- Seals the joint between two aluminium air blocks and keeps five air zones apart.
- It lies in a groove 1.8 mm deep, about 1.7 wide at the mouth and 1.4 at the floor. A flat face closes onto the groove's edges, metal to metal.
- Groove centre line (y, z) from the block's corner, bends of radius 1.5. Outer loop: (15.5, 19.2), (25, 19.2), (25, 14.5), (30, 14.5), (30, 11), (70, 11), (70, 17), (76.5, 17), (76.5, 2.5), (93, 2.5), (93, 55.3), (15.5, 55.3).
- Branches: (25, 19.2)–(25, 43.5)–(41.3, 43.5); (41.3, 11)–(41.3, 48.5)–(57.3, 48.5)–(57.3, 11); (57.3, 43.5)–(81.3, 43.5)–(81.3, 17); (76.5, 17)–(84.5, 17)–(84.5, 2.5).
- Dry air at 1.0 MPa, proof 1.5 MPa, -10 to 50 °C.
- Must stay put while the block is handled with the groove facing sideways or down.
- 50,000 a year.

Five zones share their borders, so one moulded network replaces a handful of loose rings. NBR suits dry air over this temperature range.

The metal faces set the final height at 1.8 mm. I make the section 2.25 mm high, which gives 0.45/2.25 = 20% squeeze. Rubber hardly compresses, so it needs somewhere to go: at 1.0 mm wide it fills about 77% of the groove.

The edges of both sealing beads are rounded by 0.35 mm. The mould can part at half height, which keeps the flash away from them.

A section this narrow would fall out of its groove. Twelve round nubs, three on each of the four long straights of the outer loop, hold that loop. They are 2.0 mm across where the groove is about 1.6 mm wide, and only 1 mm high, so they pinch the walls without filling the groove along its length.

The inner branches need nubs of their own to stay put with the groove facing down. They reach up to 37.5 mm from the outer loop. Held only there, the rubber (E about 5 MPa) sags about 1.5 mm under its own weight even from a clamped root, and the outer loop twists and lets it sag further, past the groove's depth of 1.8 mm. So four more nubs of the same size hold the branches, at (33.2, 43.5), (49.3, 48.5), (69.3, 43.5) and (84.5, 9.8). The longest straights then have a nub 8 mm round the corner from their far end. Held at both ends, they sag about 1.5 × 5/48 = 0.16 mm even if the outer loop twists freely, and about 0.2 mm with the give of that corner.

CAD program (build123d, mm):

```python
"""Gasket, drawn flat: x and y are the brief's y and z, and z = 0 is at half its height."""

from build123d import *

GROOVE_W = 1.8
GASKET_W = 1
GASKET_H = 2.25
GASKET_R = 1.5
TRACKS = [
    [(15.5, 19.2), (25, 19.2), (25, 14.5), (30, 14.5), (30, 11), (70, 11), (70, 17), (76.5, 17), (76.5, 2.5), (93, 2.5), (93, 55.3), (15.5, 55.3)],
    [(25, 14.5), (30, 14.5), (30, 11), (41.3, 11), (41.3, 43.5), (25, 43.5)],
    [(41.3, 11), (57.3, 11), (57.3, 48.5), (41.3, 48.5)],
    [(57.3, 11), (70, 11), (70, 17), (81.3, 17), (81.3, 43.5), (57.3, 43.5)],
    [(76.5, 2.5), (84.5, 2.5), (84.5, 17), (76.5, 17)],
    [(15.5, 19.2), (25, 19.2), (25, 43.5), (41.3, 43.5), (41.3, 48.5), (57.3, 48.5), (57.3, 43.5), (81.3, 43.5), (81.3, 17), (84.5, 17), (84.5, 2.5), (93, 2.5),
     (93, 55.3), (15.5, 55.3)],
]
NUB_D, NUB_H, NUBS_AT = GROOVE_W + 0.2, 1, (0.15, 0.5, 0.85)  # nubs that pinch the gasket in its groove
BRANCH_NUBS = [(33.2, 43.5), (49.3, 48.5), (69.3, 43.5), (84.5, 9.8)]  # keep the inner branches from sagging out


def outline(corners, r=1):
    """A polygon with round corners; a third number is that corner's own radius."""
    with BuildSketch() as s:
        Polygon(*[c[:2] for c in corners], align=None)
        for u, v, radius in ((*c, r)[:3] for c in corners):
            if radius:
                fillet(s.vertices().sort_by_distance((u, v, 0))[0], radius)
    return s.sketch


def track(width):
    """The gasket's network as a face of that width."""
    outer, *zones = [outline(corners, GASKET_R).face().outer_wire() for corners in TRACKS]
    return Face(outer.offset_2d(width / 2), [zone.offset_2d(-width / 2) for zone in zones])


loop = outline(TRACKS[0], GASKET_R).face().outer_wire()
straights = loop.edges().filter_by(GeomType.LINE).filter_by(lambda e: e.length > 20)
with BuildPart() as p:
    extrude(track(GASKET_W), amount=GASKET_H / 2, both=True)
    fillet(p.edges().filter_by(Plane.XY), 0.35)
    with Locations(*[side @ t for side in straights for t in NUBS_AT], *BRANCH_NUBS):
        Cylinder(NUB_D / 2, NUB_H)

result = p.part
```
